Please design the sheet for the stator core of an eight-pole servo motor. The core is 90 mm long and carries twelve coils, one per tooth.

From the motor's axis outward:
- The rotor is 72 mm in diameter and turns at up to 3,000 r/min. It sends 1.56 mWb a pole into the core.
- Each coil side is 60 enamelled wires of 0.97 mm, with 0.5 mm of insulation on the slot's walls. A flat needle 2.5 mm wide winds them from the bore and must pass between neighbouring coils.
- An end insulator sits on every tooth, with a 2.4 mm peg 57.5 mm from the axis.
- The aluminium housing's bore is 121.78 ±0.02 mm. It may be heated to 180 °C for assembly and reaches 93 °C in service.

The core passes 28.65 N m into the housing. We need 2,160,000 sheets a year.

Eight poles at 3,000 r/min mean 200 Hz, so I use thin sheet: 0.5 mm M400-50A, stamped, 180 to a core.

The outside is 122 ±0.055 mm, 0.22 mm over the housing's bore. At 180 °C that bore opens by about 0.45 mm, so the core slides in; at 93 °C it is still gripped. The 74 mm bore leaves 1 mm to the rotor.

Teeth are 10.5 mm wide. Even if one took a whole pole's flux, it would see 1.56 mWb / (10.5 × 90 mm²) = 1.65 T. The slot's floor is flat and its middle lies 54.6 mm from the axis, which leaves a 6.4 mm yoke there and 5.7 mm at the slot's corners. The slot's mouth is 3 mm, which passes the needle with 0.25 mm each side.

Twelve 2.5 mm holes take the insulators' pegs. Six grooves in the rim, 0.7 mm deep, keep the weld seams that join the sheets below the fitted diameter. They lie behind teeth, where the yoke is not at its thinnest.

The part in CadQuery (millimetres):

```python
"""Stator lamination."""

import math
import cadquery as cq

SLOTS = 12
STATOR_D = 122
STATOR_BORE = 74
LAMINATION_T = 0.5
TOOTH_W, SHOE_AT, SLOT_FLOOR, SLOT_R = 10.5, 39.5, 54.6, 0.5
SLOT_MOUTH = 3  # the lane between two coils is as wide, for a flat winding needle of 2.5
PEG_AT = 57.5
PEG_D = 2.5
WELD_GROOVE_R, WELD_GROOVE_DEPTH = 1.2, 0.7


def tan(degrees):
    return math.tan(math.radians(degrees))


def turned(point, degrees):
    c, s = math.cos(math.radians(degrees)), math.sin(math.radians(degrees))
    return (point[0] * c - point[1] * s, point[0] * s + point[1] * c)


HALF_SLOT = 180 / SLOTS


def both_sides(side):
    """Corners beside the tooth on x, and their mirror images beside the next tooth."""
    return [*side, *[turned((x, -y), 2 * HALF_SLOT) for x, y in reversed(side)]]


def beside_lane(x, aside):
    """The y at which a line beside the slot's middle line passes x."""
    return x * tan(HALF_SLOT) - aside / math.cos(math.radians(HALF_SLOT))


def tooth_root():
    """Where the tooth's flank meets the slot's floor."""
    y = TOOTH_W / 2
    return SLOT_FLOOR / math.cos(math.radians(HALF_SLOT)) - y * tan(HALF_SLOT), y


def slot_corners():
    inside = STATOR_BORE / 2 - 3
    return both_sides([
        (inside, beside_lane(inside, SLOT_MOUTH / 2)),
        (SHOE_AT, beside_lane(SHOE_AT, SLOT_MOUTH / 2)),
        (SHOE_AT, TOOTH_W / 2),
        tooth_root(),
    ])


slot = (
    cq.Workplane("XY")
    .polyline(slot_corners())
    .close()
    .extrude(LAMINATION_T)
    .edges("|Z")
    .fillet(SLOT_R)
)

weld_grooves = (
    cq.Workplane("XY")
    .polarArray(STATOR_D / 2 + WELD_GROOVE_R - WELD_GROOVE_DEPTH, 2 * HALF_SLOT, 360, SLOTS // 2)
    .circle(WELD_GROOVE_R)
    .extrude(LAMINATION_T)
)

lamination = (
    cq.Workplane("XY")
    .circle(STATOR_D / 2)
    .circle(STATOR_BORE / 2)
    .polarArray(PEG_AT, 0, 360, SLOTS)
    .circle(PEG_D / 2)
    .extrude(LAMINATION_T)
    .cut(weld_grooves)
)
for k in range(SLOTS):
    lamination = lamination.cut(slot.rotate((0, 0, 0), (0, 0, 1), 360 * k / SLOTS))

result = lamination
```
